A hand-held emergency stop button hangs on its lead beside a patient. Its housing is a square tube, open at the back, and this part closes it.

- Housing: PA12, 26 mm square outside with 7 mm corners, 22 mm square inside with 5 mm corners, 36 mm long from the button's face to the open end.
- Inside: the button's body ends 28 mm behind that face, with its wires behind it.
- Fingers wrap round the closed end while the thumb presses the button, so it must feel smooth.
- It must not come off when squeezed or dropped. Nobody needs to open it: a faulty pendant is replaced whole.

Five a year.

The pendant is never opened, so the lid is glued in and needs no screws or snaps, for which a 26 mm square has little room.

It is a 2 mm plate with the housing's outline and a raised ring on its inner side. The ring is 21.8 mm square, which leaves 0.1 mm on each side for the glue and centres the lid, so the outer walls run flush under the fingers. It reaches 3 mm into the housing. That gives the glue a joint in shear all round, which holds better in a drop than a butt joint on a 2 mm edge.

The ring is hollow and ends 5 mm behind the button's body, so the wires have room to turn. A 1 mm chamfer takes the sharpness off the outer edge.

Like the housing, it is printed in PA12, so both take the same glue and look alike.

The part in CadQuery (millimetres):

```python
"""Stop lid."""

import cadquery as cq

WALL = 2
GRIP_W = 26
GRIP_L = 36


def grip_plan(inset=0):
    width = GRIP_W - 2 * inset
    return cq.Sketch().rect(width, width).vertices().fillet(7 - inset)


def slab(sketch, z0, z1):
    """Extrudes a sketch between two heights."""
    return cq.Workplane("XY", origin=(0, 0, z0)).placeSketch(sketch).extrude(z1 - z0)


plate = slab(grip_plan(), -GRIP_L - WALL, -GRIP_L).faces("<Z").edges().chamfer(1)
rim = slab(grip_plan(WALL + 0.1), -GRIP_L, 3 - GRIP_L).cut(
    slab(grip_plan(2 * WALL), -GRIP_L, 3 - GRIP_L)
)
lid = plate.union(rim)

result = lid
```
